A climbing wheel, 100 mm across, pushes out three feet. Each one lies flush in the rim while the wheel rolls, and moves out 21.1 mm to stand on.

- With the foot out, the leg ends in a flat face, 12 × 6 mm, 65 mm from the axle. Its rear corners have notches 3 mm wide and 10 long, 5 deep at the end face and 3 at the far end. A 3 mm dowel stands 3 mm out of its middle.
- The foot must reach 71 mm from the axle when out.
- When in, all but what enters the leg lies between radii 43 and 50, in a pocket 17.4 mm wide and 56 long.
- It carries 30 N anywhere. As the wheel drops from foot to foot, up to 90 N lands on a tip, at 60° to the leg. It may break if it jams at full motor torque.
- It should look clear.
- Needed: 15 a year.

Clear resin gives the look and the fine shape without a tool. The foot is printed standing on its rear edge.

The shell is an arc of 44 mm radius over 75°, 15 mm wide and 3.3 thick, which leaves 1.2 mm of room at each side of the pocket. The landing on a tip settles its section. Beside the leg the lever is about 14 mm, so a plain shell would see 90 × 14 / 27.2 = 46 MPa, and the resin breaks at about 45. Two ribs, 3.5 mm wide and 2.7 deep at the crown, run before and behind the leg and bring it to an estimated 30 MPa. They taper out toward the tips, where the moment fades.

The same load tries to tilt the foot on the leg's end. Two prongs in the notches take that moment through glue in shear, with a 0.1 mm bond line; they are deepest at the root. The dowel places the foot, and a small well beside its hole takes spare glue.

The model, in CadQuery:

```python
"""Foot. Origin at the centre of its arc, on the middle plane."""

import math
import cadquery as cq

GAP = 0.3  # between the prongs' ends and the far ends of the notches
LEAD_IN = 0.4
SPOKE_W = 12
SPOKE_T = 6
SPOKE_END = 65
REACH = 71
FOOT_R = 44
FOOT_T = 3.3
FOOT_ARC = 75
FOOT_W = 15
FOOT_EDGE = 0.8
FOOT_BOSS_W = 15.5
FOOT_BLEND = 1.2
FOOT_RIB = (3.5, 62)  # width and arc of the two ribs under the shell
FOOT_LAP = (3, 10)  # side and length of the notches in the spoke's rear corners, in which the foot's prongs are glued
FOOT_LAP_ROOT = 5  # they deepen toward the spoke's end, where the prongs carry most
GLUE = 0.1  # bond line
FOOT_DOWEL = (3, 10)
FOOT_DOWEL_IN = 3  # of its length lies in the foot
FOOT_WELL = (5, 2)  # length and depth of the glue well round it
RUN = 0.1  # play of a reamed hole on a dowel


def polar(radius, angle):
    return radius * math.cos(math.radians(angle)), radius * math.sin(math.radians(angle))


FOOT_CENTRE = REACH - FOOT_R
FOOT_RIB_FRONTS = (-SPOKE_T / 2 - FOOT_RIB[0], SPOKE_T / 2)  # from the legs' middle plane
FOOT_LAP_SIDES = (-SPOKE_W / 2, SPOKE_W / 2 - FOOT_LAP[0])


def level(y):
    """A plane seen from the front, at depth y. A negative extrusion runs to the rear."""
    return cq.Workplane("XZ", origin=(0, y, 0))


def sector(inner, outer, arc, plane):
    """Outline of a ring sector, arc degrees wide about the vertical."""
    a, b = 90 - arc / 2, 90 + arc / 2
    return (
        plane.moveTo(*polar(outer, a))
        .threePointArc((0, outer), polar(outer, b))
        .lineTo(*polar(inner, b))
        .threePointArc((0, inner), polar(inner, a))
        .close()
    )


def foot_rib(plane):
    """Outline of a foot's rib, level with the spoke's seat and running out toward the tips. Origin at the centre of the foot's arc."""
    half = FOOT_BOSS_W / 2
    z, x = polar(inner, FOOT_RIB[1] / 2)
    return (
        plane.polyline([(-x, z + 1), (-x, z), (-half, seat), (half, seat), (x, z), (x, z + 1)])
        .threePointArc((0, inner + 1), (-x, z + 1))
        .close()
    )


seat, inner = SPOKE_END - FOOT_CENTRE, FOOT_R - FOOT_T
foot = sector(inner, FOOT_R, FOOT_ARC, level(-FOOT_W / 2)).extrude(-FOOT_W).edges("|Y").fillet(FOOT_EDGE)

# boss at the front edge and, behind it, the seat of the spoke's end, both blended into the shell
for width, blend, front, back in (
    (FOOT_BOSS_W, FOOT_BLEND, -FOOT_W / 2, -SPOKE_T / 2),
    (SPOKE_W, FOOT_EDGE, -SPOKE_T / 2, SPOKE_T / 2),
):
    block = level(front).center(0, seat + FOOT_T / 2).rect(width, FOOT_T).extrude(front - back)
    boss = (
        sector(inner, FOOT_R - 1, FOOT_ARC / 2, level(front))
        .extrude(front - back)
        .union(block)
        .edges("|Y")
        .filter(lambda e: abs(abs(e.Center().x) - width / 2) < 0.01 and e.Center().z > seat + 0.01)
        .fillet(blend)
    )
    foot = foot.union(boss)

# two ribs, before and behind the spoke, carry the landing on a tip as the open wheel falls from foot to foot
for front in FOOT_RIB_FRONTS:
    foot = foot.union(foot_rib(level(front)).extrude(-FOOT_RIB[0]))

# two prongs, glued in shear, carry the moment of a load on the foot's tip
for x in FOOT_LAP_SIDES:
    prong = (
        cq.Workplane("YZ", origin=(x + GLUE, SPOKE_T / 2, seat))
        .polyline([
            (-GLUE, 0),
            (GLUE - FOOT_LAP_ROOT, 0),
            (GLUE - FOOT_LAP[0], GAP - FOOT_LAP[1]),
            (-GLUE, GAP - FOOT_LAP[1]),
        ])
        .close()
        .extrude(FOOT_LAP[0] - 2 * GLUE)
    )
    foot = foot.union(prong)

foot = foot.faces("<Z").edges().chamfer(LEAD_IN)
foot = foot.edges(">Z").fillet(FOOT_EDGE / 2)  # the outer rims of the shell

foot = foot.copyWorkplane(
    cq.Workplane(cq.Plane(origin=(0, 0, seat), xDir=(1, 0, 0), normal=(0, 0, -1)))
).cskHole(FOOT_DOWEL[0] + RUN, FOOT_DOWEL[0] + 2 * LEAD_IN, 90, depth=FOOT_DOWEL_IN)

well = cq.Workplane("XY", origin=(0, 0, seat)).rect(FOOT_WELL[0], FOOT_DOWEL[0] / 2).extrude(FOOT_WELL[1])
result = foot.cut(well)
```
